- Keeps hose water out of an electronics tower, between its front wall and a removable steel panel 2 mm thick.
- Datum: the tower's foot, on its middle line.
- Opening in the wall: 300 wide, from 40 to 395 high, corner radius 10.
- The panel is 352 wide and reaches from 1.5 to 424 high.
- Only four M6 screws hold it, at x ±168, heights 30 and 400. A spacer washer on each, 10 in diameter and 2 thick, sets the gap.
- The panel comes off for service and goes back on the same seal.
- 25 a year.

Eight screws, the brief's four and four more, must squeeze a seal more than 1.3 m round, and the panel between them is thin. The less foam they press, the less the panel bows. So the band beside the opening is only 10 wide. It widens to the panel's edge just at the screws, in ears 20 high, or 25 at the top corners. Running it full width down both sides would add about half again to the area.

The material is soft closed-cell EPDM foam, which doesn't soak up water and springs back after the panel has been off. It is 3 thick. The washers stop the panel at 2, so at the screws the foam is squeezed by a third, however hard someone tightens them. The 10 mm holes let the washers through to bear on steel.

The band is 20 wide below the opening and above it, which leaves 5 of foam on either side of the middle washers. A laser cuts the ring from sheet.

Four corner screws alone don't keep a hose out between them. Squeezed by a third, soft foam presses with about 0.035 N/mm², so the two side bands push with 0.7 N/mm over the 370 between corner screws. That would bow the panel by 3.5, but the foam has only 1 to give, so halfway up the sides almost no squeeze would be left; the top and bottom would be no better. So the ring takes four more screws with washers: two at x ±168, height 215, in ears like the others, and two at x 0, heights 30 and 405. The last stands 10 clear of the opening, to leave steel round its nut, and puts the ring's top edge at 415.

At the sides, half the span gives a sixteenth of the bow, about 0.2. Along the top and bottom the foam pushes with 0.7 N/mm too; over the 168 between screws that bows even a strip of panel only 50 wide by about 0.4. So more than half the squeeze is left all round. The wall's designer is asked for four more M6 nuts at these places, and the panel's designer for four more 6.6 holes.

The part in CadQuery (millimetres):

```python
"""Panel gasket. Narrow beside the opening, so that it bows the panel less."""

import cadquery as cq

GASKET_T = 3
GASKET_STOP = 10
TOWER_OPEN, TOWER_OPEN_Z = (300, 355), 217.5
PANEL_HALF = 176
PANEL_SCREWS = [*[(x, z) for x in (-168, 168) for z in (30, 215, 400)], (0, 30), (0, 405)]  # those between the corners halve the panel's spans
PANEL_SEAL, SEAL_EAR = 10, 10  # the gasket's width beside the opening, and its reach round the screws


def both_sides(*half):
    """The corners of an outline that is symmetric about x = 0, from those of its right half."""
    return [*half, *[(-x, y) for x, y in reversed(half)]]


low, middle, high = [z for _, z in PANEL_SCREWS[:3]]
top, band = PANEL_SCREWS[-1][1] + SEAL_EAR, TOWER_OPEN[0] / 2 + PANEL_SEAL

opening = (
    cq.Workplane("XY")
    .center(0, TOWER_OPEN_Z)
    .rect(*TOWER_OPEN)
    .extrude(GASKET_T)
    .edges("|Z")
    .fillet(10)
)

gasket = (
    cq.Workplane("XY")
    .polyline(both_sides((PANEL_HALF, low - SEAL_EAR), (PANEL_HALF, low + SEAL_EAR), (band, low + SEAL_EAR),
                         (band, middle - SEAL_EAR), (PANEL_HALF, middle - SEAL_EAR), (PANEL_HALF, middle + SEAL_EAR), (band, middle + SEAL_EAR),
                         (band, high - SEAL_EAR), (PANEL_HALF, high - SEAL_EAR), (PANEL_HALF, top)))
    .close()
    .extrude(GASKET_T)
    .edges("|Z")
    .fillet(4)
    .cut(opening)
)

screws = cq.Workplane("XY").pushPoints(PANEL_SCREWS).circle(GASKET_STOP / 2).extrude(GASKET_T)

result = gasket.cut(screws)
```
